At the tail of a quadcopter, a radio receiver of 15 x 5 mm section and the two ends of its T-shaped wire antenna need a holder that survives belly landings. It fits on two smooth 5.5 mm posts, 38 mm apart, that rise from the deck; the ground lies 15.15 mm below the deck's top face, and the deck ends 5.5 mm behind the line of the posts, or 1.5 mm behind it within 6 mm of the centre line. A separate antenna block is pushed down the same posts afterwards and rests on this piece, and 600 a year are wanted. Where it rests, the block is hollow within 12 mm of the centre line; from 21 to 33 mm behind the posts a part of it, at most 24 mm wide, hangs down to 4.4 mm below the deck's top face.

Whatever hangs behind the deck will touch the ground, so the piece is soft: TPU, injection moulded in one solid piece so that the prongs have no layers to split.

Two rings, 6.4 mm high and bored 5.2 mm, stretch over the posts and grip them. A bar joins the rings and gives the next block a flat seat. Behind it two prongs of 5 x 7.5 mm slope down at 37 degrees for 26.5 mm and end about 0.4 mm above the ground, where they fold aside. An eye near each tip holds the antenna wire.

The receiver slides into a pocket between the prongs, 16 x 5.1 mm at its wider end, with walls of about 2 mm. It has the same slope, so the mould opens along prongs and pocket together. One side pin forms both eyes. The rings lie aslant to that opening and are bored afterwards in a jig.

The pocket is open below, so it has to grip the receiver. Its draft takes 0.4 mm off the height over its 11.5 mm of length: the upper end is 15.6 x 4.7 mm, and squeezes the 5 mm receiver by 0.3 mm. With a wider end of 5.5 mm the upper end would be 5.1 mm high, and nothing would keep the receiver in.

CAD program (CadQuery, mm):

```python
"""Antenna holder. Holds the receiver and its T antenna; the soft prongs fold aside in a landing. x points to the tail, with the posts at x = 145; y = 0 is the centre line, and z = 0 the deck's top face."""

import cadquery as cq

LEAD_IN = 0.4  # at the lower mouth of each ring's bore
TAIL_POST = (145, 19)
STANDOFF_D = 5.5
SLEEVE_D, SLEEVE_SQUEEZE = 9, 0.3  # a sleeve stretches over its standoff and grips it
SLEEVE_BORE = STANDOFF_D - SLEEVE_SQUEEZE
EDGE_R = 1
DRAFT, PRONG_DRAFT = 1, 0.5
HOLDER_H = 6.4
BAR_FRONT, BAR_BACK, BAR_FRONT_W, BAR_BACK_W = 147.5, 159.5, 24, 36
PRONG_Y, PRONG_T, PRONG_DEPTH, PRONG_L, PRONG_ANGLE, PRONG_R = 15, 5, 7.5, 26.5, 37, 1.5
EYE_FROM_TIP, EYE = 3.5, (4.5, 3)  # takes the wire of a T antenna
POCKET_W, POCKET_H, POCKET_WALL, POCKET_CORNER_R = 16, 5.1, 2, 3  # slopes with the prongs; its draft makes the upper end 4.7 high, which grips the 5 mm receiver
POCKET_DROP, POCKET_FRONT, POCKET_BACK = 6.7, -6, 5.5  # across and along the prongs, from their upper root edge
MOUNT_SIDE = TAIL_POST[1] + SLEEVE_D / 2


def pair(point):
    """Left and right."""
    return [(point[0], -point[1]), point]


def left(points):
    """The same run of an outline on the left side."""
    return [(x, -y) for x, y in reversed(points)]


PRONG_ROOT = cq.Plane(cq.Location((BAR_BACK, 0, HOLDER_H), (0, 90 + PRONG_ANGLE, 0)))  # z runs along the prongs, x down across them


def holder_moulding():
    """The antenna holder before its rings are bored."""
    post_x, post_y = TAIL_POST
    bar = [(BAR_FRONT, BAR_FRONT_W / 2), (post_x, post_y - SLEEVE_D / 2), TAIL_POST, (post_x + SLEEVE_D / 2, post_y), (BAR_BACK, BAR_BACK_W / 2)]

    # Prongs with their eyes
    prongs = (
        cq.Workplane(PRONG_ROOT)
        .center(PRONG_DEPTH / 2, PRONG_Y)
        .rect(PRONG_DEPTH, PRONG_T)
        .extrude(PRONG_L, taper=PRONG_DRAFT)
        .faces(">X")
        .edges("|Y")
        .fillet(PRONG_R)
        .mirror("XZ", union=True)
    )
    eyes = (
        cq.Workplane("XZ", origin=(BAR_BACK, 0, HOLDER_H))
        .transformed(rotate=(0, 0, -PRONG_ANGLE))
        .center(PRONG_L - EYE_FROM_TIP, -PRONG_DEPTH / 2)
        .slot2D(*EYE, angle=90)
        .extrude(MOUNT_SIDE, both=True)
    )

    # Rings and bar
    rings = cq.Workplane("XY").pushPoints(pair(TAIL_POST)).circle(SLEEVE_D / 2).extrude(HOLDER_H)
    crossbar = cq.Workplane("XY").polyline(bar + left(bar)).close().extrude(HOLDER_H)

    # Receiver pocket, open at both ends
    outside = (
        cq.Workplane(PRONG_ROOT)
        .transformed(offset=(POCKET_DROP, 0, POCKET_FRONT))
        .placeSketch(
            cq.Sketch()
            .rect(POCKET_H + 2 * POCKET_WALL, POCKET_W + 2 * POCKET_WALL)
            .vertices()
            .fillet(POCKET_CORNER_R)
        )
        .extrude(POCKET_BACK - POCKET_FRONT, taper=DRAFT)
    )
    inside = (
        cq.Workplane(PRONG_ROOT)
        .transformed(offset=(POCKET_DROP, 0, POCKET_BACK))
        .placeSketch(cq.Sketch().rect(POCKET_H, POCKET_W).vertices().fillet(EDGE_R))
        .extrude(-PRONG_L, taper=DRAFT)
    )
    return prongs.cut(eyes).union(crossbar.union(rings)).union(outside).cut(inside)


result = (
    holder_moulding()
    .copyWorkplane(cq.Workplane("XY").transformed(rotate=(180, 0, 0)))
    .pushPoints(pair(TAIL_POST))
    .cskHole(SLEEVE_BORE, SLEEVE_BORE + 2 * LEAD_IN, 90)
)
```
